This is the floor of a drone's battery, 1,000 a year. It closes a case of PC-ABS with 2.2 mm walls from below and stays on it for good; 5.6 kg of cells, 138 × 236 mm, are bonded on top, and a landing can bring 3 g. From the case's middle, the plan is 150 mm wide at the front end (y −132), 157 across two bands (y −114 to −74 and 101 to 132), 146 between them, and 96 across a bay that ends at y 164. The battery slides rearward on a metal tray, over screw heads 7.6 mm wide and 2.2 mm high at x 0 and ±60. Two rubber buffers, 16 mm across, stand beside the bay at x ±60 and y 139.5 and stop it. At the rear a tray hook, 50 mm wide and leaning forward at 45°, must keep it from lifting; its inner face is at y 172.3, 4.8 mm above the tray.

The lid is moulded in PC-ABS V0, the same as the case, so that the two weld well and resist fire near the cells. The plate is 2.2 mm thick and follows the case's outline. Four ribs underneath, 2 mm wide and 2.6 mm high, at x ±17 and ±68, run along the slide; they pass beside the screw heads and lift the plate 0.4 mm clear of them. At 3 g the cells press with 165 N over their whole area, about 5 kPa, on spans of 51 mm at most. At the rear a toe 60 mm wide runs on 8 mm past the bay to y 172. Its top edge lies 4.8 mm above the tray and so comes under the hook with 0.3 mm of play. Four lugs, 3 mm high, stand just inside the bands' side walls and place the lid sideways for welding. Alone they would let it slip about 2.4 mm either way lengthwise, and the toe has only 0.3 mm to spare at the hook. Two more lugs, 26.3 mm long, therefore stand between the rear band's end walls, which are 26.6 mm apart, and about 2 mm clear of the cells. They hold the lid within 0.15 mm either way, so the welding jig needn't set its length. That leaves 0.15 mm at the hook for the mouldings' spread over the 42 mm from the band's end wall to the toe's end. Lugs at the front and rear ends of the case would have to fit a length of over 290 mm, and could jam.

The part in FreeCAD (millimetres):

```python
"""Battery lid. It closes the case from below and carries the cells; six lugs locate it in the bands for welding"""

import math

import FreeCAD as App
import Part
from FreeCAD import Vector

BATTERY_LENGTH = 264
BATTERY_WALL = 2.2
CASE_CORNER = 5
BAY_Y = BATTERY_LENGTH / 2 + 32  # the leads' bay stands out behind, between the buffers
CASE = {"nose": (75, -BATTERY_LENGTH / 2, -100, 64), "front band": (78.5, -114, -74, 79), "body": (73, -100, 120, 75), "rear band": (78.5, 101, BATTERY_LENGTH / 2, 79), "bay": (48, 110, BAY_Y, 75)}
BAND_GROOVES = {"front band": 4, "rear band": 3}
RUNNER, RUNNERS = (2, 2.6), (-68, -17, 17, 68)  # ribs under the lid carry it over the tray's screws
TOE = (60, 8)


def oblong(size, at, z):
    x, y = size[0] / 2, size[1] / 2
    corners = [(-x, -y), (x, -y), (x, y), (-x, y), (-x, -y)]
    return Part.makePolygon([Vector(at[0] + dx, at[1] + dy, z) for dx, dy in corners])


def plate(size, radius, at):
    box = Part.makeBox(size[0], size[1], BATTERY_WALL, Vector(at[0] - size[0] / 2, at[1] - size[1] / 2, -BATTERY_WALL))
    return box.makeFillet(radius, [e for e in box.Edges if e.BoundBox.ZLength > BATTERY_WALL / 2])


def case_plate(name):
    half, front, back, _ = CASE[name]
    return plate((2 * half, back - front), CASE_CORNER, (0, (front + back) / 2))


def tapered(size, at, z, height, taper):
    inset = 2 * abs(height) * math.tan(math.radians(taper))
    end = (size[0] - inset, size[1] - inset)
    return Part.makeLoft([oblong(size, at, z), oblong(end, at, z + height)], True, True)


lugs = [(s * (half - BATTERY_WALL - 1), (front + back) / 2) for half, front, back, _ in map(CASE.get, BAND_GROOVES) for s in (-1, 1)]
# two more locate it lengthwise between the rear band's end walls, with 0.15 of play at each end; they stand inside its round corners
half, front, back, _ = CASE["rear band"]
end_lugs = [(s * (half - BATTERY_WALL - 4.5), (front + back) / 2) for s in (-1, 1)]

plates = [case_plate(name) for name in CASE] + [plate((TOE[0], 2 * TOE[1]), 3, (0, BAY_Y))]
lid = plates[0].multiFuse(plates[1:]).removeSplitter()
ribs = [tapered((RUNNER[0], BATTERY_LENGTH - 20), (x, 0), -BATTERY_WALL, -RUNNER[1], 1) for x in RUNNERS]
ribs += [tapered((1.7, 18), at, 0, 3, 3) for at in lugs]
ribs += [tapered((1.7, back - front - 2 * BATTERY_WALL - 0.3), at, 0, 3, 3) for at in end_lugs]

result = lid.multiFuse(ribs).removeSplitter()
Part.show(result)
```
